The user of an electric fly swatter picks off, swat or trap with a thumb slider on the handle's side, which moves a switch lever through three positions 4 mm apart. Taking the floor of the handle's recess as datum, the recess is 33.6 x 10.4 mm and 0.9 mm deep, the wall behind it is 1.1 mm thick with a central slot 14.8 x 4.4 mm, and the 2 x 2 mm lever ends 3.0 mm inside, 1.5 mm behind the slot's centre line, with the switch's body 5.4 mm inside. The handle splits along the slot's long centre line, so the slider can be laid in from behind; 100,000 a year are needed.

Because the handle opens along the slot, one piece can straddle the wall: a cap outside, a stem through the slot and a flange inside. No clip or screw is needed. It is moulded in ABS, with two slides for the groove between cap and flange.

- **Cap:** 25 x 10 mm. The recess leaves 8.6 mm, which is 0.3 mm at either end beyond the switch's 8 mm. The fork's play takes up only 0.15 mm of that, so the switch's own end stops the thumb first; the recess's ends catch a hard push once lever and fork have given the other 0.15 mm. At either end of travel the cap still covers the slot: 12.5 - 4 = 8.5 mm against 7.4.
- **Flange:** 7.5 mm wide behind a 4.4 mm slot, so it holds by 1.5 mm on each side throughout.
- **Fork:** two prongs 2.3 mm apart take the 2 mm lever. They overlap it by 1.9 mm and stay 0.5 mm off the switch's body.

A ridge 0.6 mm high gives the thumb a hold, and a blind hole cores the stem.

The part in CadQuery (millimetres):

```python
"""Slider. z points out of the handle, from the back of the flange."""

import math
import cadquery as cq

DRAFT, RIB_DRAFT = 1, 0.5
SLIP = 0.15  # a side, where moulded pieces locate each other
SLIDER_L = 25
SLIDER_W = 10
SLIDER_STEP = 4
RECESS_X, STEM_L, STEM_W = 16.6, 6, 4
CONTROL_X = 18.4  # the cap's face; this, RECESS_X and FLANGE_X are measured from the handle's middle
FLANGE_X, FLANGE_T, FLANGE_W = 14, 1.3, 7.5  # the flange behind the wall
SLIDER_UNDER = RECESS_X + SLIP - FLANGE_X
MAIN_Z = 1.5
SWITCH_SIZE = (6.4, 20, 6)
LEVER = 2
PRONG = 2.2


def peg(d, tip, root, draft=RIB_DRAFT):
    """A drafted boss or hole, d across at z = tip and widening toward z = root."""
    height = abs(root - tip)
    radii = (d / 2, d / 2 + height * math.tan(math.radians(draft)))
    r1, r2 = radii if tip < root else radii[::-1]
    return cq.Workplane(obj=cq.Solid.makeCone(r1, r2, height, cq.Vector(0, 0, min(tip, root))))


under, face = SLIDER_UNDER, CONTROL_X - FLANGE_X
slider = (
    cq.Workplane("XY")
    .workplane(offset=under)
    .slot2D(SLIDER_L, SLIDER_W, 90)
    .extrude(face - under, taper=DRAFT)
    .faces(">Z")
    .edges()
    .fillet(0.8)
)
ridge = (  # thumb ridge
    cq.Workplane("XY")
    .workplane(offset=face)
    .slot2D(SLIDER_W - 2, 2)
    .extrude(0.6, taper=20)
)
stem = cq.Workplane("XY").rect(STEM_W, STEM_L).extrude(under)
flange = (
    cq.Workplane("XY")
    .rect(FLANGE_W, STEM_L + 2 * SLIDER_STEP + 2)
    .extrude(FLANGE_T - 0.1)
    .edges("|Z")
    .fillet(1)
)
fork = (  # fork over the switch's lever
    cq.Workplane("XY")
    .center(SWITCH_SIZE[2] / 2 - MAIN_Z, 0)
    .rarray(1, LEVER + 2 * SLIP + PRONG, 1, 2)
    .rect(2 * LEVER, PRONG)
    .extrude(-2.3)
)
slider = (
    slider.union(ridge)
    .union(stem)
    .union(flange)
    .union(fork)
    .cut(peg(1.8, under - 0.2, 0))
)

result = slider
```
